An operator lets air into a vacuum pump by turning a disc with small orifices. Your part lies between that disc and the pump. Datum: the pump's flat face and the disc's axis.

Below, in the pump's face, a valve room 16.5 wide lies 11 off the axis. A rubber plate, 12.5 across its flats, is pressed up against your part by a 0.65 N spring and must open at under 0.2 bar. A 20 x 2 O-ring surrounds the room. Two M4 threads, 8 deep, lie 5 off the axis on the opposite side, 17 to left and right.

Above turns the disc: 56 across, 5 thick, 8.1 bore, orifices at radius 11, three dimples at radius 21.5. It needs 0.05 play above and below, and an M5 screw with washer to hold it. A 5 x 1.5 O-ring seals the air's way to it. A 4 mm ball on a 3.8 mm spring, 180° from the valve room, clicks into the dimples. Humid room air passes through. 3,000 a year.

Plate and pivot are one piece, turned from 6061-T6, which stands up to the damp air. The diameter is 50, since the O-ring's groove round the valve room reaches 23.1 from the axis.

The air hole is 3 mm, but it opens to 8 mm for the last 2 mm above the rubber plate. On 50 mm² the 0.65 N spring yields at 0.13 bar. On the bare 3 mm hole it would take 0.9 bar.

On top, a recess 1.1 deep holds the small O-ring. With the 0.05 play it is squeezed from 1.5 to 1.15, or 23%.

The body is 9.5 thick. That sinks the M4 heads 0.5 below the face, so the disc turns over them, and gives the ball and spring a guide in a 4.2 mm bore. The 8 mm post stands 5.1 above the face, 0.1 more than the disc, so the M5 screw tightens on the post and the disc stays free.

The model, in CadQuery:

```python
"""Ballast body."""

from math import radians, tan
import cadquery as cq

CORE = {3: 2.5, 4: 3.3, 5: 4.2, 6: 5, 8: 6.8}  # tap drills
RUN_OUT = 3  # a tapped hole is drilled this much deeper than its thread
PORT_D = 8
BALLAST_OFF = 11
BODY_D, BODY_T, POST_D, BODY_SCREWS, AIR_D, AIR_RING = 50, 9.5, 8, [(-5, 17), (-5, -17)], 3, 5
DISC_T = 5
DISC_GAP = 0.05
DETENT_R = 21.5
BALL_D = 4
BODY_SINK = 4.5
AIR_DEEP = 1.1
SEAT_DEEP = 2


def slope(angle):
    return tan(radians(angle))


def tapped(d, depth):
    """A cutter for a tapped hole, going down from the origin."""
    core_r = CORE[d] / 2
    drilled = depth + RUN_OUT
    return (
        cq.Workplane("XZ")
        .polyline([
            (0, 0),
            (d / 2, 0),
            (d / 2, -depth),
            (core_r, -depth),
            (core_r, -drilled),
            (0, -drilled - core_r * slope(20)),
        ])
        .close()
        .revolve(360, (0, 0), (0, 1))
    )


POST_H = BODY_T + DISC_T + 2 * DISC_GAP

bottom = cq.Workplane("XY")
top = cq.Workplane("XY", origin=(0, 0, BODY_T))

result = (
    cq.Workplane("XY")
    .circle(BODY_D / 2)
    .extrude(BODY_T)
    .union(cq.Workplane("XY").circle(POST_D / 2).extrude(POST_H))
    .cut(tapped(5, 8).translate((0, 0, POST_H)))
    .copyWorkplane(top)
    .pushPoints(BODY_SCREWS)
    .cboreHole(4.5, 8, BODY_SINK)
    .copyWorkplane(top)
    .pushPoints([(BALLAST_OFF, 0)])
    .cboreHole(AIR_D, AIR_RING + 3, AIR_DEEP)
    .copyWorkplane(bottom)
    .pushPoints([(BALLAST_OFF, 0)])
    .circle(PORT_D / 2)
    .cutBlind(SEAT_DEEP)  # the plate lifts at 0.13 bar
    .copyWorkplane(top)
    .pushPoints([(-DETENT_R, 0)])
    .hole(BALL_D + 0.2)
)
```
